The road spring of a car's front strut stands on this collar, and winding it along the strut sets the ride height. The strut has an M52 x 1.5 thread, 130 mm long, and the collar needs at least 90 mm of travel with its own thread fully engaged. Springs have a bore of 61 to 65 mm and must stay centred. They press down with 3,500 N standing and 10,500 N in a bump.

Fitters turn it with a pin spanner whose pin is 6.5 mm thick, in tight space, a fraction of a turn at a time. Once set, it is locked by an M6 x 12 set screw that presses a nylon pad, 5.1 mm across and 5 mm long, on the strut's thread. Stay within 90 mm diameter. Road salt and grit. 4,000 a year.

Light and turned from bar: 6061-T6 aluminium, black anodised. Thread, seat and spigot are cut in one chucking, so the spring stands square.

A 60 mm spigot centres the smallest spring and leaves a 4 mm wall over the thread. A spring of 65 mm bore can sit 2.5 mm off centre. The flange is 82 mm across, with its seat 12 mm up. At 21 mm total height the collar travels 109 mm.

Ten radial holes, 36° apart, let the spanner work in small steps. Nine are 7 mm wide and 8 mm deep. The tenth is tapped M6 for the lock screw, with a 5 mm bore at its inner end that grips the pad.

The holes leave 1.25 mm of metal under the seat, and less at their chamfered mouths. With 10,500 N spread round it, that land bends at about 70 MPa. A spring that bears on one spot could make the flange yield, so this needs a test; a deeper flange would cost travel.

The part in OpenSCAD (millimetres):

```openscad
// Collar. The lock screw's hole lies along +x.

$fn = 96;

TUBE_D = 52;
COLLAR_D = 82;
COLLAR_H = 21;
COLLAR_HEEL_D = 60;
COLLAR_CONE = 2.5;
COLLAR_SEAT = 12;
SPRING_D = 60;
// for a pin spanner
PIN_HOLES = 10;
PIN_D = 7;
PIN_DEPTH = 8;
PIN_SINK = 8;
PIN_Z = (COLLAR_CONE + COLLAR_SEAT) / 2;
LOCK_D = 6;
LOCK_TAP = 12.5;
LOCK_CORE = 5;

eps = 0.01;

// A body of revolution from [diameter, z] corners.
module turned(profile) {
    rotate_extrude($fn = 360)
        polygon([for (p = profile) [p[0] / 2, p[1]]]);
}

// Places children on the rim, z facing outwards, at an angle from +x.
module rim(angle) {
    rotate([0, 0, angle])
        translate([COLLAR_D / 2, 0, PIN_Z])
            rotate([0, 90, 0])
                children();
}

module pin_hole() {
    translate([0, 0, -PIN_DEPTH])
        cylinder(d = PIN_D, h = PIN_DEPTH + eps);
    // 90 degree countersink
    translate([0, 0, -PIN_SINK / 2])
        cylinder(r1 = 0, r2 = PIN_SINK / 2 + eps, h = PIN_SINK / 2 + eps);
}

module lock_hole() {
    translate([0, 0, -COLLAR_D / 2])
        cylinder(d = LOCK_CORE, h = COLLAR_D / 2 + eps);
    translate([0, 0, -LOCK_TAP])
        cylinder(d = LOCK_D, h = LOCK_TAP + eps);
}

difference() {
    turned([
        [TUBE_D, 0],
        [COLLAR_HEEL_D, 0],
        [COLLAR_D, COLLAR_CONE],
        [COLLAR_D, COLLAR_SEAT - 0.5],
        [COLLAR_D - 1, COLLAR_SEAT],
        [SPRING_D, COLLAR_SEAT],
        [SPRING_D, COLLAR_H - 1],
        [SPRING_D - 2, COLLAR_H],
        [TUBE_D, COLLAR_H]
    ]);

    for (k = [1 : PIN_HOLES - 1])
        rim(k * 360 / PIN_HOLES) pin_hole();

    rim(0) lock_hole();
}
```
